A sliding steel gate shuts a 50 mm bore, and this ring makes it watertight. Heights are from the floor of the ring's groove.

Requirements:
- The groove is 72 in diameter and 3 high. Above it the pocket narrows to 63, and its wall ends at 5.75.
- A steel sleeve, 55 outside and 6 high, is pressed in after the ring and backs it from inside.
- The gate's flat face passes at height 7, and drops to 6.8 under pressure.
- The gate arrives sideways, with a 30° ramp 2.2 deep at its tip.
- It must seal at 11 bar and at almost none, and must not be dragged into the bore.
- Waste water and dilute chemicals, 0 to 100 °C.
- 2,000 a year.

EPDM suits hot water and dilute chemicals, and compression moulding suits a simple ring in this number.

The ring is 8.2 high, so the gate squeezes it by 1.2, or 15%, and by 17% when pressure pushes the gate down. The nose is 2.2 wide with its edges rounded to R1.1, so the gate's ramp meets no sharp corner. Below the nose both sides slope out to full width at 4.5, which leaves the squeezed rubber somewhere to go.

The foot is 3.4 high in a groove of 3. It is nipped, and it reaches 2 mm under the groove's roof, so the passing gate cannot pull it out.

The ring is moulded 1.2 smaller in diameter than its place. The sleeve stretches it by about 2%, so it sits tight on the sleeve with its lip against the pocket's wall.

The model, in build123d:

```python
"""Seat. Moulded small: the retainer spreads it until its lip lies against the pocket's wall, with its foot nipped in the groove."""

from build123d import *

GATE_T = 6
RECESS_Z = -10
POCKET_D = 63
SEAT_FOOT_D, SEAT_FOOT_H, SEAT_SHOULDER, SEAT_NOSE, SEAT_SQUEEZE, SEAT_STRETCH = 67, 3.4, 4.5, 2.2, 1.2, 0.6
SLEEVE_D = 55
SEAT_H = -GATE_T / 2 + SEAT_SQUEEZE - RECESS_Z

inner, outer, foot = (d / 2 - SEAT_STRETCH for d in (SLEEVE_D, POCKET_D, SEAT_FOOT_D))
crest = (inner + outer) / 2
with BuildPart() as seat:
    with BuildSketch(Plane.XZ) as section:
        Polygon((inner, 0), (foot, 0), (foot, SEAT_FOOT_H), (outer, SEAT_FOOT_H), (outer, SEAT_SHOULDER),
                (crest + SEAT_NOSE / 2, SEAT_H), (crest - SEAT_NOSE / 2, SEAT_H), (inner, SEAT_SHOULDER), align=None)
        fillet(section.vertices().group_by(Axis.Y)[-1], SEAT_NOSE / 2)
    revolve(axis=Axis.Z)

result = seat.part
```
